- The outer cover of a robot's joint drive, seen by everyone and knocked against door frames.
- Datum: the joint's axis and the cover's rim plane; X toward the drive's flat end, heights outward.
- It fits over a housing seat 8 mm high: round nose of 70 mm radius, tangent flanks of 198 mm radius, flat end at X = 98 with 14 mm corners.
- M3 threads in the seat, 4.5 mm high: on the nose at 90 and 210 degrees from X, and in the flat end at Y = -24.
- Three cable grommets, 14.5 mm high, at (97.6, 0) and (76, ±54.4). Their flanges are 12.4 mm wide and need holding in place.
- Tallest part inside: a round lid on the axis, 74 mm wide and 77 mm high, with a 2 mm chamfer.
- Indoors, wiped with disinfectant.
- 200 a year.

At 200 a year, a visible shell of this size repays a simple aluminium mould, and a polished tool gives the gloss without paint. Black ABS takes the knocks.

The shell is 2 mm thick all over and opens only at the rim, so it leaves the tool in one straight pull. Its sides have 1 degree of draft. A slightly domed top of 900 mm radius peaks at 80.5 mm and clears the lid inside by about 0.4 mm at the closest point. The top edge is rounded to 15 mm outside and 13 mm inside, which keeps the wall even.

At the rim the inside stands 0.3 mm off the seat, narrowing to about 0.16 mm at the seat's top, so the cover centres itself. Three notches, open to the rim and wider toward it, slip over the grommets and hold their flanges without side cores. The three 3.4 mm screw holes cross the pull direction, so they are drilled in a jig afterwards.

The part in CadQuery (millimetres):

```python
"""Drive cover."""

import math
import cadquery as cq

DRIVE_R, FLANK_R, TAIL, TAIL_R = 72, 200, 100, 16
COVER_TOP, COVER_WALL, COVER_DRAFT, COVER_RIM_R, CROWN_R, CROWN_X = 80.5, 2, 1, 15, 900, 10
COVER_FLARE, COVER_SCREW_Z, COVER_SCREW_ANGLES, COVER_SCREW_Y = 0.3, 4.5, (90, 210), -24
HOUSING_INSET = 2.4
PORT_Z = 14.5
PORT_X = 76
UP = (0, 0, 1)


def polar(radius, angle):
    return radius * math.cos(math.radians(angle)), radius * math.sin(math.radians(angle))


def egg(inset=0):
    """The outline of a drive: a round nose, two swept flanks and a flat tail."""
    nose, flank, tail = DRIVE_R - inset, FLANK_R - inset, TAIL - inset
    # the tail's corners, seen from the centre of a flank
    run, reach = TAIL - TAIL_R, FLANK_R - TAIL_R
    rise = math.sqrt(reach**2 - run**2)
    half = rise - (FLANK_R - DRIVE_R)
    x, y = flank * run / reach, flank * rise / reach - (FLANK_R - DRIVE_R)
    return (
        cq.Workplane("XY")
        .moveTo(0, nose)
        .threePointArc((-nose, 0), (0, -nose))
        .tangentArcPoint((x, -y), relative=False)
        .tangentArcPoint((tail, -half), relative=False)
        .lineTo(tail, half)
        .tangentArcPoint((x, y), relative=False)
        .tangentArcPoint((0, nose), relative=False)
        .close()
    )


def port(side):
    """A cable port on the housing's wall, facing out: 0 in the tail, 1 and -1 in the flanks."""
    if not side:
        return cq.Plane((TAIL - HOUSING_INSET, 0, PORT_Z), UP, (1, 0, 0))
    rise = math.sqrt((FLANK_R - HOUSING_INSET) ** 2 - PORT_X**2)
    return cq.Plane((PORT_X, side * (rise - FLANK_R + DRIVE_R), PORT_Z), UP, (PORT_X, side * rise, 0))


PORTS = [port(side) for side in (-1, 0, 1)]
COVER_SCREWS = [(polar(DRIVE_R, angle), polar(1, angle)) for angle in COVER_SCREW_ANGLES] + [((TAIL, COVER_SCREW_Y), (1, 0))]


def cover_screws(out):
    """The place of each cover screw so far outside the drive's outline, and its way in."""
    return [((x + out * u, y + out * v, COVER_SCREW_Z), (-u, -v, 0)) for (x, y), (u, v) in COVER_SCREWS]


def dome(inset):
    crown = (
        cq.Workplane("XY")
        .sphere(CROWN_R - inset)
        .rotate((0, 0, 0), (1, 0, 0), 90)
        .translate((CROWN_X, 0, COVER_TOP - CROWN_R))
    )
    return (
        egg(inset - COVER_FLARE)
        .extrude(COVER_TOP + 1, taper=COVER_DRAFT)
        .intersect(crown)
        .faces("%SPHERE")
        .edges()
        .fillet(COVER_RIM_R - inset)
    )


outer, room = dome(0), dome(COVER_WALL)
notch = (
    cq.Sketch()
    .polygon([(-PORT_Z - 1, -7.2), (6.5, -6.5), (6.5, 6.5), (-PORT_Z - 1, 7.2), (-PORT_Z - 1, -7.2)])
    .vertices(">X")
    .fillet(6.4)
)

cover = outer.cut(room)
for plane in PORTS:
    cover = cover.cut(cq.Workplane(plane).workplane(offset=-2).placeSketch(notch).extrude(7))
for mouth, inward in cover_screws(COVER_FLARE):
    cover = cover.cut(cq.Workplane(cq.Plane(mouth, UP, inward)).circle(3.4 / 2).extrude(COVER_WALL + 1))

result = cover
```
